- Carries a vehicle's steered drive wheel and its steering gears, and rides up and down with them.
- Datum: steering axis; X ahead, Y across.
- Four guide poles, ends 20 mm, at (±170, ±440), each pulling down with up to 1.4 kN.
- Below: a bearing seat, flange 209.86 mm, reaching 4 mm into the plate; twelve M10 on a 184 mm circle.
- Idler axle, 20 mm, at (0, -198). Motor posts with 15.94 mm spigots, 2.5 mm long, and M10 screws at (±58, -219) and (±58, -303). Gear centres must be exact.
- Stop posts, M12, at (±177.5, -121.4). Switches, M12 x 1, at (±163, -87.4).
- Centre: encoder, body 36 mm, three M4 on 48 mm.
- A 26 mm cable tube swings ±110° about -Y at radius 63.
- Two levers lift it at (0, ±380), 3.1 kN each.
- Room: X ±230, Y ±490.
- 200 a year.

Gear centres and guide poles must agree, so one plate holds them all and one clamping fixes them. It is 20 mm S355, 410 x 940 mm, cut to outline, drilled and then milled.

From one zero the mill makes five 20 mm H7 bores, the 210 mm H7 recess 4 mm deep, and the four 16 mm counterbores 3 mm deep. Four 6.6 mm holes clamp the plate to the table meanwhile. The bearing seat has 0.14 to 0.19 mm of play in its recess, so the seat can sit 0.09 mm off centre. The bearing's fits on the seat and in the gear add 0.02 and 0.04 mm, so the gear can sit 0.15 mm off. That takes 2 x 0.15 x tan 20°, or 0.11 mm, of the teeth's 0.3 mm backlash. The motor posts have 0.06 to 0.08 mm of play in their counterbores, here and in the motor's plate, so the motor's pinion can sit 0.08 mm off, which takes 0.06 mm of the 0.3 mm between it and the idler. Both pairs still run free.

Stress is low: two poles pull 2.8 kN about 320 mm from the section through the stop posts, or 35 MPa.

Beyond Y ±340 only the corner arms and two ears remain. The ears are 50 mm wide and reach Y ±390, over the levers.

The cable slot is 30 mm wide and runs ±118°, so the tube never touches its sides or ends.

CAD program (build123d, mm):

```python
"""Carrier plate."""

import math
from build123d import *

CLEAR = {3: 3.4, 4: 4.5, 5: 5.5, 6: 6.6, 8: 9, 10: 11, 12: 13.5, 16: 17.5, 24: 26}  # ISO 273, medium
NOSE_X = 2190
STEER = 110
MODULE = 3
GEAR_TEETH = 108
IDLER_TEETH = 24
PINION_TEETH = 18
RING_IN_CIRCLE = 184
CARRIER_T = 20
CARRIER_X = 205
CARRIER_Y = 470
CARRIER_CLAMPS = [(x, y) for x in (-170, 170) for y in (-300, 300)]
SEAT_D = 210
SEAT_RECESS = 4
POST_SPIGOT, POST_SEAT = 16, 3  # the motor posts' counterbores in carrier and motor plate
IDLER_Y = -MODULE * (GEAR_TEETH + IDLER_TEETH) / 2
PINION_Y = IDLER_Y - MODULE * (IDLER_TEETH + PINION_TEETH) / 2
SPIGOT_D = 20
MOTOR_POSTS = [(x, PINION_Y + y) for x in (-58, 58) for y in (-42, 42)]
DOG_W = 40
STOP_R = 215
STOP_D = 30
SWITCH_R = 185
STOP_ANGLE = STEER + 5 + math.degrees(math.asin((DOG_W + STOP_D) / 2 / STOP_R))
SWITCH_ANGLE = STEER + 2 + math.degrees(math.asin(DOG_W / 2 / SWITCH_R))  # a dog, DOG_W wide, turns with the wheel under the plate; its flank passes the switch 2 degrees beyond the range
POLES = [(x, y) for x in (-170, 170) for y in (-440, 440)]
WAY_R, WAY_D, WAY_SWING, ENCODER_CIRCLE = 63, 26, STEER + 8, 48  # the traction cables rise in a tube of the turntable, which swings in a slot of the carrier
CARRIER_EAR = (25, 390)


def circle_of(diameter, count, start=0, about=(0, 0)):
    """The points of a bolt circle."""
    turns = [math.radians(start + 360 * k / count) for k in range(count)]
    return [(about[0] + diameter / 2 * math.cos(a), about[1] + diameter / 2 * math.sin(a)) for a in turns]


def holes(diameter, points, on=Plane.XY, depth=None):
    """Holes square to a plane, right through or to a depth."""
    with Locations(*[on.location * Pos(*point) for point in points]):
        Hole(diameter / 2, depth or NOSE_X)


def outline(points):
    """A face in XY whose normal is +Z; a point's third value rounds that corner."""
    area = sum(a[0] * b[1] - b[0] * a[1] for a, b in zip(points, points[1:] + points[:1]))
    face = Face(Wire.make_polygon([point[:2] for point in points[::1 if area > 0 else -1]]))
    for x, y, *radius in points:
        if radius:
            face = face.fillet_2d(radius[0], [face.vertices().sort_by_distance((x, y, 0))[0]])
    return face


def on_arm(radius, angle):
    """A point at a radius from the steering axis, and at an angle from +Y toward -X."""
    return -radius * math.sin(math.radians(angle)), radius * math.cos(math.radians(angle))


STOP_POSTS = [on_arm(STOP_R, s * STOP_ANGLE) for s in (-1, 1)]
STEER_SWITCHES = [on_arm(SWITCH_R, s * SWITCH_ANGLE) for s in (-1, 1)]
seats = True

x, y, waist, (ear, tip) = CARRIER_X, CARRIER_Y, 340, CARRIER_EAR
half = [(x, y, 25), (x - 70, y, 25), (x - 120, waist, 30), (ear, waist, 15), (ear, tip, 10), (-ear, tip, 10), (-ear, waist, 15), (120 - x, waist, 30), (70 - x, y, 25), (-x, y, 25)]
with BuildPart() as plate:
    extrude(outline(half + [(-u, -v, r) for u, v, r in half]), CARRIER_T)
    holes(CLEAR[10], circle_of(RING_IN_CIRCLE, 12) + MOTOR_POSTS)
    holes(CLEAR[12], STOP_POSTS)
    holes(CLEAR[6], CARRIER_CLAMPS)  # hold it on the mill's table
    holes(12, STEER_SWITCHES)  # M12 x 1
    holes(37, [(0, 0)])
    holes(4, circle_of(ENCODER_CIRCLE, 3))
    with BuildSketch():
        SlotArc(Edge.make_three_point_arc(*[on_arm(WAY_R, 180 + s * WAY_SWING) for s in (-1, 0, 1)]), WAY_D + 4)
    extrude(amount=CARRIER_T, dir=(0, 0, 1), mode=Mode.SUBTRACT)
    if seats:  # from one zero, so that they fix both centre distances
        holes(SPIGOT_D, [*POLES, (0, IDLER_Y)])  # H7
        holes(SEAT_D, [(0, 0)], depth=SEAT_RECESS)  # H7
        holes(POST_SPIGOT, MOTOR_POSTS, depth=POST_SEAT)

result = plate.part
```
